While the blade is changed, an air-driven piston pushes a pin into the spindle's shaft, and this part is the piston's cylinder. All positions are distances from the shaft's axis. The shaft's surface is at 13. The housing's wall begins at 19 and has a radial bore of 10, which widens to 11 at 26; a screw plug closes it from 31 outward. The piston has a pin of 3.94 and a head of 6.9 with an O-ring, strokes 3.5, and is returned by a spring of 6.6 outside diameter that needs 8 of length when fitted. At rest the pin's tip is at 13.5, the head begins at 24, and the O-ring, 7.2 across before it goes in, sits at 25.5. A collar of 5.2 on the pin, from 19.5 at rest, ends the stroke on the cylinder's floor. Air comes at 0.5 MPa behind the piston. Tightening the blade nut puts up to 3 N·m on the shaft. The spindle is clean and dry inside; 200 a year.

Bronze CuSn12 lets a steel piston slide without grease, which a clean spindle can't have. The sleeve is turned from rod, and both bores are finished in one chucking so that pin and head run in line.

The bore of 7 takes spring and head, the bore of 4 guides the pin. A sharp mouth on the bore of 7 would cut the O-ring as the piston goes in, since the ring stands 0.1 proud all round. So the mouth has a smooth lead-in that opens to 7.4 over the last 0.6, from 26.4 to 27; the O-ring at rest stays clear of it. The tip ends at 13.5, half a millimetre from the shaft, so the pin is held close to its load. At 3 N·m the pin takes about 260 N and the guide 340 N, or 34 MPa on 4 × 2.5.

Outside, a 9.6 nose leads into the housing, and a land of 10.03 presses into its bore of 10. A rim of 10.9 stops on the step at 26. A 1.2 vent at 17 lies on the shaft's side of the housing's wall, where it stays open and lets air out of the spring's room.

The part in OpenSCAD (millimetres):

```openscad
// Lock sleeve. The cylinder of the shaft lock, which holds the spindle for a blade change.

$fn = 96;

BUSH_D = 38;
LOCK_PIN_D = 4;
LOCK_BORE = 7;
LOCK_SEAT_D = 10;
LOCK_TIP = 13.5;
LOCK_FLOOR = 16;
LOCK_SHOULDER = 26;
LOCK_RIM = 27;
LOCK_MOUTH = 7.4;  // wider than the piston's O-ring
LOCK_LEAD_IN = 0.6;
BUSH_PRESS = 0.03;

r = LOCK_SEAT_D / 2;
seat = (LOCK_SEAT_D + BUSH_PRESS) / 2;

difference() {
    rotate_extrude()
        polygon([
            [LOCK_PIN_D / 2, LOCK_TIP],
            [r - 0.2, LOCK_TIP],
            [r - 0.2, BUSH_D / 2],
            [seat, BUSH_D / 2 + 1],
            [seat, LOCK_SHOULDER],
            [r + 0.45, LOCK_SHOULDER],
            [r + 0.45, LOCK_RIM],
            [LOCK_MOUTH / 2, LOCK_RIM],
            [LOCK_BORE / 2, LOCK_RIM - LOCK_LEAD_IN],
            [LOCK_BORE / 2, LOCK_FLOOR],
            [LOCK_PIN_D / 2, LOCK_FLOOR]
        ]);

    // vents the spring's room
    translate([0, 0, LOCK_FLOOR + 1])
        rotate([0, 90, 0])
            cylinder(d = 1.2, h = r);
}
```
